A camera housing turns round a fixed upright shaft on two 32005 taper roller bearings, 25 × 47 × 15, and this part holds their outer rings, so that shaft, bearings and a 35 × 47 × 7 lip seal can be set on the bench and put in from below. With the housing's underside as zero, the inner rings' outer faces lie at 10 and 65 mm up, the seal starts at 0.5, and the housing offers a 56 mm hole in its 7 mm floor, an 87 mm spot face 0.5 deep and four M5 threads on a 70 mm circle. A 30 mm cross shaft passes 45 mm behind the axis at 50 up, and a fixed 68 mm neck ends 6 mm below zero, with a 45 mm spigot on it that ends 2 below; the load is 160 N of weight with 40 N m of tipping, outdoors, and 100 are needed a year.

I turn it from 6061, like the aluminium housing, so both grow alike in the heat.

The tipping load sets the bearing layout. The outer rings sit back to back against a 25 mm long land, bored 41, with their backs at 25 and 50 mm. Their load lines then spread apart, which resists tipping better than the reverse. The seats are bored 46.94, a tight fit for 47 mm rings, and the lower one runs on down to take the lip seal.

The cross shaft limits the outside: its near side is 30 mm from the axis. At 55.5 mm diameter the body clears it by 2.25 and still has 4.3 mm of wall round the rings. Only the part in the floor, at 55.95, locates in the 56 mm hole.

An 86 mm flange, 5 thick, sits in the spot face. Its four M5 screws are countersunk, so the flange passes the neck with 1.5 mm to spare.

CAD program (build123d, mm):

```python
"""Pan cartridge. With shaft, bearings and seal it is built and set on the bench, and goes into the housing from below."""

import math
from build123d import *

CLEAR = {2.5: 2.9, 3: 3.4, 4: 4.5, 5: 5.5, 6: 6.6, 8: 9}  # clearance holes
DOWN = (Align.CENTER, Align.CENTER, Align.MAX)


def sin(degrees):
    return math.sin(math.radians(degrees))


def cos(degrees):
    return math.cos(math.radians(degrees))


def circle(d, count, start=0):
    return [(d / 2 * cos(start + 360 * k / count), d / 2 * sin(start + 360 * k / count)) for k in range(count)]


def outline(points, inset=0):
    """A sketch through corners (x, y) or (x, y, radius), drawn in by inset. A negative radius is a chamfer."""
    if sum(a[0] * b[1] - b[0] * a[1] for a, b in zip(points, [*points[1:], points[0]])) < 0:
        points = points[::-1]
    with BuildSketch(mode=Mode.PRIVATE) as shape:
        Polygon(*[p[:2] for p in points], align=None)
        for x, y, *radius in points:
            if radius:
                (fillet if radius[0] > 0 else chamfer)(shape.vertices().sort_by_distance((x, y, 0))[0], abs(radius[0]))
        if inset:
            offset(amount=-inset, kind=Kind.INTERSECTION)
    return shape.sketch


def turned(profile):
    """A body of revolution about z through corners (diameter, z) or (diameter, z, radius)."""
    with BuildPart() as body:
        revolve(Plane.XZ * outline([(p[0] / 2, *p[1:]) for p in profile]), Axis.Z)
    return body.part


def on(plane, points):
    """Places on a plane, with z out of it."""
    return [plane.location * Pos(*p) for p in points]


def level(z, way=1):
    return Plane(origin=(0, 0, z), x_dir=(1, 0, 0), z_dir=(0, 0, way))


def drill(places, d, depth):
    """Flat-bottomed holes into the part that is being built, down the z axis of each place."""
    with Locations(*places):
        Cylinder(d / 2, depth, align=DOWN, mode=Mode.SUBTRACT)


def sink(places, size, depth):
    """Clearance holes, countersunk for ISO 10642 heads."""
    drill(places, CLEAR[size], depth)
    with Locations(*places):
        Cone(0, 1.12 * size + 0.02, 1.12 * size + 0.02, align=DOWN, mode=Mode.SUBTRACT)


HOUSING_FLOOR = 7
CARTRIDGE_HOLES = circle(70, 4, 45)
FLANGE_D, FLANGE_T, SPOT_FACE = 86, 5, 0.5  # the bearing cartridge's flange, under the housing's floor
LOWER_CUP = 25
UPPER_CUP = 50
CUP_BORE = 46.94  # tight, as taper cups want in aluminium
FLANGE_Z = SPOT_FACE - FLANGE_T
CARTRIDGE = [(CUP_BORE, FLANGE_Z, -0.5), (FLANGE_D, FLANGE_Z, -0.5), (FLANGE_D, SPOT_FACE), (55.95, SPOT_FACE), (55.95, HOUSING_FLOOR), (55.5, HOUSING_FLOOR + 1), (55.5, UPPER_CUP + 13, -0.5),
             (CUP_BORE, UPPER_CUP + 13, -0.5), (CUP_BORE, UPPER_CUP), (41, UPPER_CUP), (41, LOWER_CUP), (CUP_BORE, LOWER_CUP)]

with BuildPart() as cartridge:
    add(turned(CARTRIDGE))
    sink(on(level(FLANGE_Z, -1), CARTRIDGE_HOLES), 5, FLANGE_T)

result = cartridge.part
```
